Cooling air, 100 m³/h, must get from a flexible hose into a 30 mm hole in the lid of our plasma cavity. Design the connector.

Datum: the hole's centre on the lid's flat top; x right, y back, z up.

- The hose comes from the rear, has a 32 mm bore and is 38 mm outside.
- A pressure switch with an M10x1 thread watches the air just before the lid; it has room on the right.
- The lid is 11 mm thick there and can be tapped M4 anywhere outside the hole.
- A waveguide passes 57 mm above the lid, over everything in front of y = −10. It is fitted after your part.
- Keep within 35 mm of the datum in x and to the front.

The lid stays below 50 °C. It rises 147 mm for service, so the hose tugs at the part. If the air fails the switch must notice, so leave no other way out. Twelve a year.

The hood turns the air through a right angle in little height. At 100 m³/h the speed in a 28 mm bore is already 45 m/s, so I keep the passages as wide as the hose allows.

It is milled from one piece of 6061. Its block, 54 x 54 x 44, leaves 13 mm under the waveguide. A 30 mm bore rises from the lid and stops 3 mm under the top. A spigot at the rear, 32 outside, 28 inside and 25 long, takes the hose. Being one piece with the block, it has no joint to work loose when the hose tugs. A worm-drive clip holds the hose on it, and sets the block's height: in a block of 38 mm the spigot would stand 3 mm above the lid, and the hose's 3 mm wall would fill that. At 44 mm the spigot's axis lies at z = 22, which leaves 3 mm under the hose for the clip's band. The clip's screw goes on top, where there is room.

The switch's M10x1 port enters the bore from the right at z = 14, close to the lid.

Two M4 screws stand at opposite corners, (−21.5, 20) and (21.5, −20), clear of spigot and port. Their heads are sunk 31 mm, so 20 mm screws reach the lid.

CAD program (OpenSCAD, mm):

```openscad
// Air hood.

$fn = 96;

CLEAR = 4.5;    // M4
CAP_HEAD = 7;   // M4
PORT_D = 10;
HOOD_W = 54;
HOOD_H = 44;    // the spigot, at half of it, leaves 3 under the hose for a clip's band
HOOD_SINK = 31;
HOOD_SCREWS = [[-21.5, 20], [21.5, -20]];
AIR_SPIGOT = [32, 28, 25];  // outer diameter, bore, length
AIR_BORE = 30;
HOOD_INLET = [0, HOOD_W / 2, HOOD_H / 2];
HOOD_PORT = [HOOD_W / 2, 0, 14];
eps = 0.01;

module counterbore(depth, sink) {
    translate([0, 0, -depth - eps])
        cylinder(d = CLEAR, h = depth + 2 * eps);
    translate([0, 0, -sink])
        cylinder(d = CAP_HEAD + 1, h = sink + eps);
}

difference() {
    union() {
        translate([-HOOD_W / 2, -HOOD_W / 2, 0])
            cube([HOOD_W, HOOD_W, HOOD_H]);
        translate(HOOD_INLET)
            rotate([-90, 0, 0])
                translate([0, 0, -1])
                    cylinder(d = AIR_SPIGOT[0], h = AIR_SPIGOT[2] + 1);
    }

    // Air chamber, open at the bottom
    translate([0, 0, -eps])
        cylinder(d = AIR_BORE, h = HOOD_H - 3 + eps);

    // Spigot bore, into the chamber
    translate([0, 0, HOOD_INLET[2]])
        rotate([-90, 0, 0])
            cylinder(d = AIR_SPIGOT[1], h = HOOD_W / 2 + AIR_SPIGOT[2] + eps);

    // Side port, into the chamber
    translate([0, 0, HOOD_PORT[2]])
        rotate([0, 90, 0])
            cylinder(d = PORT_D, h = HOOD_W / 2 + eps);

    for (p = HOOD_SCREWS)
        translate([p[0], p[1], HOOD_H])
            counterbore(HOOD_H, HOOD_SINK);
}
```
